In each channel of a pipetting head, a 4 mm steel piston slides through an O-ring, 4 x 1.5 mm. The O-ring lies on the floor of a gland 6.5 mm in diameter. Whenever the piston reverses, it drags the O-ring with up to 5 N, and any shift shows up as a volume error.

This part passes a spring's force to the O-ring, to keep it on the floor and against the piston. The spring presses with 8 N. It is 6.1 mm outside and 4.9 mm inside, and its lower end must sit 3.0 mm above the gland's floor. The piston must run free through the part. Everything is in fluorinated grease, indoors. There are 96 channels in an instrument and 300 instruments a year: 28,800 parts.

At 28,800 a year a small mould pays. Acetal moulds accurately and won't score the piston if they touch.

- **Sealing face:** a 30° cone, lower at the rim. It meets the O-ring above and outside its middle, so the spring pushes the ring down onto the floor and in against the piston.
- **Height:** the flat top lies 3.0 mm above the gland's floor, where the spring needs it. The ring is then 1.6 mm thick at the rim and 1.0 mm at the bore.
- **Diameters:** 6.3 mm outside leaves 0.1 mm a side in the gland. The 4.3 mm bore leaves 0.15 mm a side round a centred piston. The flat face between them carries the spring's full width.
- **Gate:** at the rim of the flat face, so that no flash lies on the cone.

The part in build123d (millimetres):

```python
"""Pressure ring."""

from functools import cache
from math import cos, radians, tan
from build123d import *

BLOCK_Z = 242.5
BLOCK_H = 48.5
BLOCK_TOP = BLOCK_Z + BLOCK_H
GLAND_DEPTH = 7.5
SEAL_CORD = 1.5
SEAL_Z = BLOCK_TOP - GLAND_DEPTH + SEAL_CORD / 2
PRESSURE_RING_D, PRESSURE_RING_BORE, PRESSURE_CONE = 6.3, 4.3, 30
SEAL_SPRING_FITTED = 4.5
PRESSURE_RING_TOP = BLOCK_TOP - SEAL_SPRING_FITTED - SEAL_Z
PISTON_D = 4


class Round(BasePartObject):
    """A body of revolution about z through (diameter, z); it is closed along the axis unless it is a ring."""

    def __init__(self, *points, ring=False, mode=Mode.ADD):
        rim = list(points) if ring else [(0, points[0][1]), *points, (0, points[-1][1])]
        section = Face(Wire.make_polygon([(d / 2, 0, z) for d, z in dict.fromkeys(rim)]))
        super().__init__(Solid.revolve(section, 360, Axis.Z), mode=mode)


@cache
def make_pressure_ring():
    """Its cone keeps the seal on the gland's floor and on the piston; z = 0 is the middle of the seal."""
    slope = radians(PRESSURE_CONE)
    outer, inner = (SEAL_CORD / 2 / cos(slope) + (PISTON_D + SEAL_CORD - d) / 2 * tan(slope) for d in (PRESSURE_RING_D, PRESSURE_RING_BORE))
    with BuildPart() as ring:
        Round((PRESSURE_RING_D, outer), (PRESSURE_RING_D, PRESSURE_RING_TOP), (PRESSURE_RING_BORE, PRESSURE_RING_TOP), (PRESSURE_RING_BORE, inner), ring=True)
    return ring.part


result = make_pressure_ring()
```
